- Presses on the graphite packing round a valve's stem, pushed by a flange with a bolt at each side.
- Datum: top of the packing, on the stem's axis.
- Stem: 28 mm, turning and sliding through; it must not be scored.
- Packing box: 40 mm bore, rim 9 mm above the datum, mouth opening to 44 mm over its top 4 mm. As the packing wears, the gland has to follow it down by up to 9 mm.
- Pushing flange: underside 24 mm above the datum, with a conical seat 42 mm across there, rising inwards at 30 degrees to a 32 mm bore. It may sit slightly tilted if its bolts are tightened unevenly.
- Force: 16 kN.
- Hot, damp air and traces of steam.
- Quantity: 1,500 a year.

An uneven pull must not tip the gland against the stem, so its top is a dome of 36 mm radius. It meets the flange's 30 degree cone on a circle 36 mm across and lets the flange tilt while the gland stays straight.

Below the dome, a sleeve 39.8 mm outside and 18 mm long slides in the box. With 9 mm of it inside, 9 mm is left before the 44 mm collar reaches the rim. The bore is 28.4 mm. While the gland sits square on the packing, the sleeve meets the box at 0.1 mm a side before the bore meets the stem at 0.2 mm.

The sleeve's section is about 610 mm², so 16 kN gives 26 MPa. Strength isn't the issue; rust beside the stem is. I turn it from 420 stainless bar and passivate it.

The part in FreeCAD (millimetres):

```python
"""Gland."""

import math
import FreeCAD as App
import Part
from FreeCAD import Vector

NECK_TOP = 160
FLANGE_GAP = 5
BONNET_Z = NECK_TOP + FLANGE_GAP
BOX_TOP = 83
STEM_D = 28
PACKING_D = 40
GLAND_IN = 9
GUIDE_D, SLEEVE_D = STEM_D + 0.4, PACKING_D - 0.2
GLAND_D, GLAND_SLEEVE_L, GLAND_DOME_R, GLAND_SEAT_D, GLAND_SEAT_ANGLE = 44, 18, 36, 42, 30
GLAND_FLANGE_Z = 98
GLAND_Z = BONNET_Z + BOX_TOP - GLAND_IN
GLAND_SEAT_TAN = math.tan(math.radians(GLAND_SEAT_ANGLE))
GLAND_DOME_Z = BONNET_Z + GLAND_FLANGE_Z - GLAND_Z + GLAND_SEAT_D / 2 * GLAND_SEAT_TAN - GLAND_DOME_R * math.hypot(1, GLAND_SEAT_TAN)


def gland_dome(r):
    """The point of the gland's domed top at that radius."""
    return Vector(r, 0, GLAND_DOME_Z + math.sqrt(GLAND_DOME_R**2 - r**2))


bore = GUIDE_D / 2
dome = Part.Arc(
    gland_dome(bore),
    gland_dome((bore + GLAND_D / 2) / 2),
    gland_dome(GLAND_D / 2),
).toShape()
sides = Part.makePolygon([
    gland_dome(GLAND_D / 2),
    Vector(GLAND_D / 2, 0, GLAND_SLEEVE_L),
    Vector(SLEEVE_D / 2, 0, GLAND_SLEEVE_L),
    Vector(SLEEVE_D / 2, 0, 0),
    Vector(bore, 0, 0),
    gland_dome(bore),
])
profile = Part.Face(Part.Wire([dome] + sides.Edges))
gland = profile.revolve(Vector(0, 0, 0), Vector(0, 0, 1), 360)

result = gland
Part.show(result)
```
